Heart of a plate reader's optics, 400 a year. Origin: where a lamp beam along y meets a vertical beam; mm.

Deck at z -86: M4 at x ±8, y -35 and 102, 3 mm dowels between. Lamp at y 124, M3 at z ±26. Detector at z 112, M3 at y ±19. Each needs a 12 mm lens. Slide packs 52 long, plus 0.5 polarisers on one end, within 12.5 of the beam, cross at y 74 and z 70; a 26 x 3 mirror slide at 45 degrees turns lamp light down.

Slide beds meet face x 15 at (y,z) (84,-32), (-32,60), (-30.3,-15): M3 ±12 along y, ±12 along z, ±3 square to the mirror; dowels likewise ±28, ±28, ±8.5. A cover takes M3 on x -15 at (-31,96), (-26,12), (38,-24.5), (115,15).

Focus gear fills y ±20.5 below z -47: M3 at y ±17, bush 23, tube 20 up to z -20. At y 25, angled glass feeds an 8 mm diode below. Stray light matters.

Two beams have to cross and stay crossed, so both bores, both lens seats and the feet are cut in one piece of 6061-T6, 30 mm thick. Bolted brackets would each need aligning. At 400 a year, milling pays.

The profile follows the beams: a column up to the detector, a limb back to the lamp, and an arch over the focus gear. The beam bores are 10.5 mm, opened to 12.1 mm for 10 mm at the outer ends, which leaves a shoulder for each lens.

The slide packs pass through 58 x 28 mm windows, with 3 mm spare at one end and 2.5 mm at the end with the polarisers. The mirror slide has a 36 x 10 mm slot at 45 degrees. Corners of 4.2 mm radius suit an 8 mm cutter through the full thickness.

Dowels fix the beds and the deck, so the parts return to place after service. A 23.04 mm counterbore centres the focus gear by its own bush. Black anodising absorbs stray light.

The model, in CadQuery:

```python
"""Optics block."""

import cadquery as cq

UP = (0, 0, 1)
DOWN = (0, 0, -1)
BACK = (0, 1, 0)
LEFT = (-1, 0, 0)
RIGHT = (1, 0, 0)
PITCH = {2: 0.4, 3: 0.5, 4: 0.7, 5: 0.8, 10: 1.5}
CLEAR = {2: 2.4, 3: 3.4, 4: 4.5, 5: 5.5}
PLATE_T = 6
DOWEL_L = 10
DOWEL_FREE = 3.02
LEG = 86
BLOCK_T, BLOCK_Y, BLOCK_TOP, ARCH_Y, ARCH_Z, SHOULDER = 30, (-48, 124), 112, (-25, 85), -47, (29, 32)
BORE_D = 10.5
SEAT_D = 12.1
LENS_SEAT = 10
DIODE_SEAT = 8.1
SAMPLER_Y = 25
SELECTOR_AT = 72
BED_T = 8
LANE = 24
BEAM_V = 28
BED_SCREWS = {3: 12, 1: 3}
BED_DOWELS = {3: 28, 1: 8.5}
SHOE_W = 16
BLADE_T = 3
GLASS_T = 1
GLASS_SEAT = 1.2
CHANNEL_W = 52
TUBE_D = 20
TUBE_ROOM = 28
BUSH_L = 10
BUSH_FREE = 23.04
LEG_DOWELS = [(0, -35), (0, 102)]
LEG_HOLES = [(x, y) for x in (-8, 8) for _, y in LEG_DOWELS]
FOCUS_HOLES = [(0, -17), (0, 17)]
LAMP_HOLES = [(0, -26), (0, 26)]
PMT_HOLES = [(0, -19), (0, 19)]
SHROUD_EARS = [(-31, 96), (-26, 12), (38, -24.5), (115, 15)]


def at(x, y, z, up=UP):
    """A place whose z axis points along up."""
    return cq.Location(cq.Plane(origin=(x, y, z), xDir=BACK if up[0] else RIGHT, normal=up))


def tilt(angle):
    """A turn about the x axis."""
    return cq.Location((0, 0, 0), (1, 0, 0), angle)


def on_z(points, z, up=UP):
    return [at(x, y, z, up) for x, y in points]


def on_x(points, x, up=RIGHT):
    return [at(x, y, z, up) for y, z in points]


def each(frames, places):
    return [frame * place for frame in frames for place in places]


def bore(body, d, depth, places):
    """Holes that run down from each place."""
    hole = cq.Workplane("XY").circle(d / 2).extrude(-depth).val()
    return body.cut(cq.Compound.makeCompound([hole.moved(place) for place in places]))


def tapped(body, d, depth, places):
    """Blind threads, drilled three pitches deeper."""
    body = bore(body, d, depth, places)
    return bore(body, d - PITCH[d], depth + 3 * PITCH[d], places)


def dowel_holes(body, d, places):
    """Blind holes for half a dowel, drilled deeper than they are reamed."""
    body = bore(body, d, DOWEL_L / 2 + 0.5, places)
    return bore(body, round(d - 0.2, 1), DOWEL_L / 2 + 1.5, places)


GLASS_Z = BLADE_T - GLASS_SEAT
SELECTORS = [at(BLOCK_T / 2, SELECTOR_AT, -BEAM_V), tilt(-90) * at(BLOCK_T / 2, -SELECTOR_AT, -BEAM_V)]  # excitation, emission
DICHROIC = tilt(-45) * at(BLOCK_T / 2, -SHOE_W / 2 - GLASS_Z - GLASS_T, -BEAM_V)
SELECTOR_BEDS = each(SELECTORS, [at(0, LANE / 2, 0)])
SAMPLER = at(0, SAMPLER_Y, 0) * tilt(-45) * at(0, 0, 0, BACK)


def bed_end(offset, x, up):
    return on_x([(-offset, -BED_T / 2), (offset, -BED_T / 2)], x, up)


def bed_ends(offsets, x, up):
    return each(SELECTOR_BEDS, bed_end(offsets[3], x, up)) + each([DICHROIC], bed_end(offsets[1], x, up))


(front, rear), half = BLOCK_Y, BLOCK_T / 2
side = [
    (front, -LEG), (ARCH_Y[0], -LEG), (ARCH_Y[0], ARCH_Z), (ARCH_Y[1], ARCH_Z), (ARCH_Y[1], -LEG), (rear, -LEG),
    (rear, SHOULDER[1]), SHOULDER, (SHOULDER[0], BLOCK_TOP), (front, BLOCK_TOP),
]
inner_corners = [(ARCH_Y[0], ARCH_Z), (ARCH_Y[1], ARCH_Z), SHOULDER]
body = (
    cq.Workplane("YZ")
    .polyline(side)
    .close()
    .extrude(half, both=True)
    .edges("|X")
    .filter(lambda e: (round(e.Center().y), round(e.Center().z)) in inner_corners)
    .fillet(4.5)
)

windows = [(f * at(0, 2, BEAM_V, RIGHT), CHANNEL_W + 6, 28) for f in SELECTORS]
windows += [(tilt(-45) * at(half, -1.5, 0, RIGHT), 10, 36), (SAMPLER * at(half, 0, 5, RIGHT), 28, 10)]
for place, length, width in windows:
    window = cq.Workplane("XY").rect(length, width).extrude(-BLOCK_T).edges("|Z").fillet(4.2)
    body = body.cut(cq.Workplane(obj=window.val().moved(place)))

lamp, detector, tube = at(0, rear, 0, BACK), at(0, 0, BLOCK_TOP), at(0, 0, ARCH_Z, DOWN)
body = bore(body, BORE_D, rear + 1, [lamp])
body = bore(body, BORE_D, BLOCK_TOP - ARCH_Z, [detector])
body = bore(body, SEAT_D, LENS_SEAT, [lamp, detector])
body = bore(body, TUBE_D + 1, TUBE_ROOM, [tube])
body = bore(body, BUSH_FREE, BUSH_L - PLATE_T + 0.5, [tube])  # centres the focus plate by its bush
body = bore(body, DIODE_SEAT, -ARCH_Z - 1, [at(0, SAMPLER_Y, ARCH_Z, DOWN)])
body = bore(body, CLEAR[3], BLOCK_T, bed_ends(BED_SCREWS, 0, RIGHT))
body = dowel_holes(body, DOWEL_FREE, bed_ends(BED_DOWELS, 0, RIGHT) + on_z(LEG_DOWELS, -LEG, DOWN))
body = tapped(
    body, 3, 9,
    each([lamp], on_z(LAMP_HOLES, 0)) + on_z(PMT_HOLES, BLOCK_TOP) + on_z(FOCUS_HOLES, ARCH_Z, DOWN) + on_x(SHROUD_EARS, -half, LEFT),
)
body = tapped(body, 4, 12, on_z(LEG_HOLES, -LEG, DOWN))

result = body
```
